A toy rover's left front wheel hangs on this leg, which a child plugs onto two body pegs, 4 mm thick and 4.6 mm long: one at the hip, the datum, and one 2.6 mm forward and 9.8 mm up. The wheel's axle lies 29 mm forward and 30.5 mm down; measured outward from the body's side, its 9.6 mm head ends at 2.5 mm, its 4.75 mm journal follows, and the 35 mm wheel begins at 9.0 mm. A bearing cap 2.9 mm thick sits just inside the wheel, with two 2.4 mm hexagon sockets 6 mm from the axle on a line leaning 10° aft from vertical. The floor pushes up with 13 N, 17 mm out from the body's side; 100,000 a year.

With the wheel 29 mm ahead of the hip, 13 N makes a moment of 377 N mm. The two pegs, 10.1 mm apart, take it as about 37 N each. The hip is 16.4 mm across and has a block round the upper peg, so it also bears broadly on the body.

The shin is an I-section with a 1.5 mm web and flanges of about the same thickness. Near the knee it sees roughly 13 × 20/30 = 9 MPa in bending, and because the wheel stands about 12 mm further out, the load also twists the open section to about 15 MPa in shear. Combined, that stays under 30 MPa, which ABS bears. The thigh is pocketed into a zigzag for the same even walls, and the hip is cored from behind.

The eye is 3 mm thick, short enough for a parallel 5 mm hole without draft. It carries two hexagon pegs for the cap. The leg is injection moulded and parted through its middle, so it needs no slides.

The part in CadQuery (millimetres):

```python
"""Left front leg, about its hip on the body's side: X runs aft, Y up and Z outward."""

import math
import cadquery as cq

WALL = 1.2
DRAFT = 1.0
RIB_DRAFT, BOSS_DRAFT = 0.6, 0.85
PLAY = 0.25
GRIP, PEG_PLAY = 0.06, 0.08  # what is rebuilt grips on broad lands, which spring back; the wall behind them takes side loads
RIB_ROOT = 0.35
LEAD_IN = 0.3
SEAT = 2.9  # the length of a shaft's hole that has no draft
BODY_Z = 50
WHEEL_D = 35
AXLE_H = WHEEL_D / 2 - BODY_Z
FRONT_AXLE = (-52.5, AXLE_H)
AXLE_D = 5
HIP = (-23.5, -2)
LEG_PARTING = 4.5
HIP_D, HIP_W, HIP_BORE_D, HIP_BORE_DEPTH = 16.4, 10, 9.2, 4
HIP_BLOCK, HIP_BLOCK_W = [(-6, 4), (2, 6), (0.6, 12.7), (-5.2, 12.9), (-7.4, 10.8), (-5.9, 7.6)], 8.8
HIP_TAB, HIP_TAB_Z = [(-5, 3), (-3.5, 7.3), (-6.4, 6.4), (-7.8, 4.2), (-7.1, 3.1)], (2.6, 7.6)
HIP_HOLLOW = (5.8, 8.6)  # inner radius and depth of the ring that cores it
LEG_PEGS, LEG_PEG_D, LEG_PEG_L = [(0, 0), (-2.6, 9.8)], 4, 4.6
KNEE, KNEE_D, KNEE_BORE_D = (-2.9, -21), 8.8, 6
THIGH, THIGH_Z = [(-7.5, -1.5), (-7.5, -20.5), (0.8, -23), (4.2, -13), (4.4, -5)], (1.1, 8.7)
THIGH_POCKETS = [[(-6.2, -8.9), (-6.2, -15.6), (1, -12.9)], [(-3.4, -9), (2.9, -12.4), (3, -8.4)], [(-1.6, -15.2), (1.1, -18.1), (2.5, -13.7)]]
SHIN, SHIN_Z = [(-6.6, -17.4), (-25.5, -26), (-24.5, -32), (-5.4, -23.8)], (2.8, 7.9)
SHIN_POCKET, SHIN_WEB = [(-9, -20.2), (-22, -26.1), (-21.4, -29), (-9, -23.6)], (4.6, 6.1)
EYE = (FRONT_AXLE[0] - HIP[0], FRONT_AXLE[1] - HIP[1])
EYE_D, EYE_Z, CAP_T = 12, (2.8, 5.8), 2.9
LUG_D, LUG_R, LUG_ANGLE, LUG_KEY = 5, 6, 80, 2.4


def hexagon(across_flats, turn):
    """The corners of a hexagon, the first of them at the angle turn."""
    r = across_flats / 2 / math.cos(math.radians(30))
    angles = [math.radians(turn + 60 * i) for i in range(6)]
    return [(r * math.cos(a), r * math.sin(a)) for a in angles]


def slope(length, draft=RIB_DRAFT):
    return abs(length) * math.tan(math.radians(draft))


def rise(points, z0, z1, draft=DRAFT):
    """Extrudes an outline from z0 to z1, narrowing by the draft."""
    return cq.Workplane("XY", origin=(0, 0, z0)).polyline(points).close().extrude(z1 - z0, taper=draft)


def discs(d, centres, z0, z1, draft=DRAFT):
    """Extrudes circles from z0 to z1, narrowing by the draft."""
    return cq.Workplane("XY", origin=(0, 0, z0)).pushPoints(centres).circle(d / 2).extrude(z1 - z0, taper=draft)


def turned(section, at=(0, 0), plane="XZ"):
    """Revolves (radius, height) points about the Z axis through at."""
    return cq.Workplane(plane, origin=(*at, 0)).polyline(section).close().revolve(360, (0, 0, 0), (0, 1, 0))


def hole_ribs(at, depth, width):
    """Three ribs with flat lands of that width, from a peg hole's mouth down to its depth."""
    rows = [(LEAD_IN, RIB_ROOT - 0.1), *[(z, -GRIP / 2 - slope(z)) for z in (3 * LEAD_IN, depth)]]
    sections = []
    for z, x in rows:
        root = width / 2 + (RIB_ROOT - x) * 0.8
        points = [(x, width / 2, z), (x, -width / 2, z), (RIB_ROOT, -root, z), (RIB_ROOT, root, z)]
        sections.append(cq.Wire.makePolygon(points, close=True))
    rib = cq.Solid.makeLoft(sections, True)
    return (
        cq.Workplane("XY", origin=(*at, 0))
        .polarArray(LEG_PEG_D / 2, 90, 360, 3)
        .eachpoint(lambda place: rib.moved(place), True)
    )


def socket(body, at, deep):
    """A peg's hole: a chamfered mouth, a seat with three lands between which its wall can spring, and in a deep boss a narrower core."""
    seat = deep if deep < LEG_PEG_L + 1 else LEG_PEG_L + 0.2
    foot = (LEG_PEG_D + PEG_PLAY) / 2 - slope(seat)
    r = foot + slope(seat, BOSS_DRAFT)
    section = [(0, 0), (r + 0.2, 0), (r, LEAD_IN - 0.05), (foot, seat)]
    if seat < deep:
        core = LEG_PEG_D / 2 - 0.2
        section += [(core, seat), (core - slope(deep - seat, 2), deep)]
    section.append((0, deep))
    return body.cut(turned(section, at, "YZ")).union(hole_ribs(at, seat, 0.6 * LEG_PEG_D))


def bore(at, z0, z1, d, seat=SEAT):
    """A shaft's hole: a chamfered mouth at z0, then draft down to a parallel seat that ends at z1."""
    way, loose = math.copysign(1, z1 - z0), abs(z1 - z0) - LEAD_IN - seat
    throat, r = z0 + way * LEAD_IN, d / 2 + slope(max(loose, 0), BOSS_DRAFT)
    section = [(0, z0), (r + 0.2, z0), (r, throat)]
    if loose > 0:
        section.append((d / 2, throat + way * loose))
    return turned([*section, (d / 2, z1), (0, z1)], at)


def hex_key(across_flats, at, z0, z1):
    """A drafted hexagon from z0, with a lead-in at z1."""
    neck = z1 - LEAD_IN
    tip = across_flats - 2 * slope(neck - z0)
    return (
        cq.Workplane("XY", origin=(*at, z0))
        .polyline(hexagon(across_flats, LUG_ANGLE))
        .close()
        .workplane(offset=neck - z0)
        .polyline(hexagon(tip, LUG_ANGLE))
        .close()
        .workplane(offset=LEAD_IN)
        .polyline(hexagon(tip - 0.4, LUG_ANGLE))
        .close()
        .loft(ruled=True)
    )


lug_x, lug_y = LUG_R * math.cos(math.radians(LUG_ANGLE)), LUG_R * math.sin(math.radians(LUG_ANGLE))
lugs = [(EYE[0] + s * lug_x, EYE[1] + s * lug_y) for s in (-1, 1)]
floor, web = HIP_W - HIP_BORE_DEPTH, THIGH_Z[0] + WALL
hip_r, lean = HIP_D / 2, slope(LEG_PARTING, DRAFT)

# hip, thigh, knee and shin, drafted both ways from the parting
leg = turned([(0, 0), (hip_r - lean, 0), (hip_r, LEG_PARTING), (hip_r - lean, HIP_W - 0.4), (hip_r - 0.5, HIP_W), (0, HIP_W)])
for z in (0, HIP_BLOCK_W):
    leg = leg.union(rise(HIP_BLOCK, LEG_PARTING, z))
for z in HIP_TAB_Z:
    leg = leg.union(rise(HIP_TAB, LEG_PARTING, z))
for z in THIGH_Z:
    leg = leg.union(rise(THIGH, LEG_PARTING, z))
for z in THIGH_Z:
    leg = leg.union(discs(KNEE_D, [KNEE], LEG_PARTING, z))
for z in SHIN_Z:
    leg = leg.union(rise(SHIN, LEG_PARTING, z))

# axle eye with its lugs and keys
leg = leg.cut(discs(EYE_D + 0.6, [EYE], SHIN_Z[1], EYE_Z[1]))
for z in EYE_Z:
    leg = leg.union(discs(EYE_D, [EYE], LEG_PARTING, z))
for z in EYE_Z:
    leg = leg.union(discs(LUG_D, lugs, LEG_PARTING, z))
for at in lugs:
    leg = leg.union(hex_key(LUG_KEY, at, EYE_Z[1], EYE_Z[1] + CAP_T - 0.3))
leg = leg.cut(bore(EYE, *EYE_Z, AXLE_D))

# hip bore, hollow and peg holes
leg = leg.cut(bore((0, 0), HIP_W, floor + 1, HIP_BORE_D, seat=0.5))
leg = leg.cut(discs(HIP_BORE_D - 1.2, [(0, 0)], floor + 1, floor))
tube, (ring, deep) = (LEG_PEG_D + PLAY) / 2 + WALL, HIP_HOLLOW
leg = leg.cut(
    turned([(tube, 0), (hip_r - WALL, 0), (hip_r - WALL - slope(deep, DRAFT), deep), (ring, deep), (ring - 0.1, floor - WALL), (tube + 0.1, floor - WALL)])
)
for at, deep in zip(LEG_PEGS, (floor - WALL, HIP_BLOCK_W - WALL)):
    leg = socket(leg, at, deep)

# pockets
for pocket in THIGH_POCKETS:
    leg = leg.cut(rise(pocket, THIGH_Z[1], web))
leg = leg.cut(discs(KNEE_BORE_D, [KNEE], THIGH_Z[1], web))
for z0, z1 in zip(SHIN_Z, SHIN_WEB):
    leg = leg.cut(rise(SHIN_POCKET, z0, z1, 3))

result = leg
```
